Two of these upright members, 68.3 mm apart along the car, carry a gearbox's tail between frame bolts 567 mm either side of the centre line; each takes 890 N at mid-span in a bump, in road salt, and 1,200 are needed a year. Measured from the centre line, and downward from the member's top edge at its ends, it meets end plates (leg's inner face at 513 mm, underside at 32 mm, outside bend radius 9.8 mm), 4.76 mm webs (top at 3 mm, 10.5 mm tabs at 163 and 413 mm) that run at 16.5° and bring the middle 102 mm behind the ends, and a central channel, the bridge, with tabs at 25 mm (88.6 mm down) and on its flanges at 47 mm (73 mm down). The flange tabs enter the rear member only; the front one takes like tabs there from the shelf, which is welded to it and holds the gearbox mount on a seat at 50 mm. The gearbox mount, 60 mm wide, slides over the middle at 50 mm, 76 mm exhaust pipes centred at 230 mm and 62 mm down need 10 mm clear, and the height limits are -33 and 107 mm.

The pipe sets the shallowest point, so I start there. An arch of 60 mm radius with its crown at 8 mm clears the pipe by 16 mm, and raising the opposite edge to -26 mm keeps 32 mm of depth. With 445 N at each end and 337 mm from bolt to arch, the moment is 150 N·m; on 4.76 x 32² / 6 = 812 mm³ that is about 185 MPa. S355MC plate, 4.76 mm thick, leaves margin for twist.

Plate on edge lets the laser cut arches, slots and ends in one flat outline. Four shallow press brake bends then make the sweep, with 38 mm inside radius to spread the sideways load at the knees.

The middle is 49 mm deep and its top edge is flat within 0.3 mm where the mount slides. Each end has a notch with a 9 mm corner radius that clears the end plate's bend, a 6 mm tongue to locate the leg, and a strip under the plate for a second weld. The slots have relieved corners, so square tabs seat.

CAD program (CadQuery, mm):

```python
"""Rail, drawn upside down: Z runs downward on the car, from the top edge of the rail's ends."""

from math import cos, radians, tan
import cadquery as cq

T = 4.76  # 3/16 in
TENON_W, LEAD_IN, RELIEF_R = 10.5, 1, 1  # tenon's width, radius on the tongue's corner, relief in each corner of a slot
PLAY = 0.25  # a side, round each tenon in its slot; covers cut and plate tolerance
BENT_PLAY = 0.5  # the same for a tenon on a flange
OUTER_PLAY = 1  # along the webs' outer slots; takes up half a degree at the knee
FLANGE_TENON_Z = 73  # at the rails' neutral axis: the shelf's in the front rail, the bridge's in the rear one
TONGUE_H = 6  # each rail ends in a tongue that lies in a notch of the end plate's leg
SWEEP = 16.5
RAIL_BEND_R = 38  # inside; a wide bend spreads the sideways load at the knee
SWEEP_TAN, SWEEP_COS = tan(radians(SWEEP)), cos(radians(SWEEP))
KNEE_X, ELBOW_X, TIP_X = 91, 437, 533  # inner bend, outer bend, end
MIDDLE_Y = (ELBOW_X - KNEE_X) * SWEEP_TAN
TIP_TOP_Z, MIDDLE_TOP_Z = 39, 99
SEAT_Z = 50  # the rails' crown is flush with the shelf's seat, so that the mount slides over it
NOTCH_R = 9  # clears the end plate's bend
ARCH = [(135, MIDDLE_TOP_Z, 120), (219, -7, 60), (313, TIP_TOP_Z, 120)]  # clears the exhaust pipe
HUMP = [(32, SEAT_Z, 50), (88, 38, 125), (185, -30, 100)]
WEB_X = 288
WEB_Z = 3
WEB_TENON_PITCH = 250
CHANNEL_W = 99
BRIDGE_TOP_Z, BRIDGE_TENON_PITCH = 91, 50
PLATE_X = 513
PLATE_TOP_Z = 32


def along_rail(x):
    """Distance along the rail from its middle to x."""
    return x + (min(max(x, KNEE_X), ELBOW_X) - KNEE_X) * (1 / SWEEP_COS - 1)


def mortise(s, z, length, height):
    """The slot for a tenon, relieved in its corners."""
    plane = cq.Workplane("XZ", origin=(s, 0, z))
    reliefs = (
        plane.rarray(length - RELIEF_R, height - RELIEF_R, 2, 2)
        .circle(RELIEF_R)
        .extrude(2 * T, both=True)
    )
    return plane.rect(length, height).extrude(2 * T, both=True).union(reliefs)


def straight_rail():
    """One half of a rail, as if straight, and thicker than the plate."""
    tip, notch = along_rail(TIP_X), along_rail(PLATE_X)
    corners = [(0, MIDDLE_TOP_Z, 0), *ARCH, (tip, TIP_TOP_Z, 0), (tip, PLATE_TOP_Z, 0),
               (notch, PLATE_TOP_Z, NOTCH_R), (notch, TONGUE_H, 0), (notch + T, TONGUE_H, LEAD_IN), (notch + T, 0, 0),
               (along_rail(ELBOW_X), 0, 0), *reversed(HUMP), (0, SEAT_Z, 0)]
    points = [(s, z) for s, z, _ in reversed(corners)]
    outline = cq.Sketch().polygon([*points, points[0]])
    for s, z, radius in corners:
        if radius:
            outline = outline.vertices(cq.selectors.NearestToPointSelector((s, z, 0))).fillet(radius).reset()
    body = cq.Workplane("XZ").placeSketch(outline).extrude(T, both=True)
    # Slots for the web's tenons, which pass through at the sweep angle
    for side, play in ((-1, PLAY), (1, OUTER_PLAY)):
        body = body.cut(mortise(along_rail(WEB_X + side * WEB_TENON_PITCH / 2), WEB_Z + T / 2,
                                TENON_W / SWEEP_COS + T * SWEEP_TAN + 2 * play, T + 2 * PLAY))
    # Slot for the bridge's tenon
    body = body.cut(mortise(BRIDGE_TENON_PITCH / 2, BRIDGE_TOP_Z - T / 2, TENON_W + 2 * PLAY, T + 2 * PLAY))
    # Slot for the tenon on a flange of shelf or bridge
    return body.cut(mortise((CHANNEL_W - T) / 2, FLANGE_TENON_Z, T + 2 * BENT_PLAY, TENON_W + 2 * BENT_PLAY))


blank = straight_rail()


def stretch(start, end):
    """The part of the straight rail from start to end, cut square to the plate."""
    return blank.intersect(
        cq.Workplane("XY").box(end - start, 4 * T, 4 * MIDDLE_TOP_Z).translate(((start + end) / 2, 0, 0))
    )


def bend(inner, outer):
    """Carries the edges on from one stretch to the next."""
    wires = [inner.faces(">X").val().outerWire(), outer.faces("<X").val().outerWire()]
    return cq.Workplane(obj=cq.Solid.makeLoft(wires, True))


setback = (RAIL_BEND_R + T / 2) * tan(radians(SWEEP / 2))  # from each corner to the ends of its bend
elbow = along_rail(ELBOW_X)

# Each straight carries its stretch of the outline
middle = stretch(0, KNEE_X - setback).translate((0, MIDDLE_Y, 0))
swept = (
    stretch(KNEE_X + setback, elbow - setback)
    .translate((-KNEE_X, 0, 0))
    .rotate((0, 0, 0), (0, 0, 1), -SWEEP)
    .translate((KNEE_X, MIDDLE_Y, 0))
)
end = stretch(elbow + setback, along_rail(TIP_X)).translate((ELBOW_X - elbow, 0, 0))

# The edges run on through knee and elbow
rail = middle.union(bend(middle, swept)).union(swept).union(bend(swept, end)).union(end)

# Trim to the bent plate
dx, dy = setback * SWEEP_COS, setback * SWEEP_COS * SWEEP_TAN
plate = (
    cq.Workplane("XY")
    .moveTo(0, MIDDLE_Y)
    .lineTo(KNEE_X - setback, MIDDLE_Y)
    .tangentArcPoint((KNEE_X + dx, MIDDLE_Y - dy), relative=False)
    .lineTo(ELBOW_X - dx, dy)
    .tangentArcPoint((ELBOW_X + setback, 0), relative=False)
    .lineTo(TIP_X, 0)
    .offset2D(T / 2, "arc")
    .extrude(2 * MIDDLE_TOP_Z, both=True)
)
result = rail.intersect(plate).mirror("YZ", union=True)
```
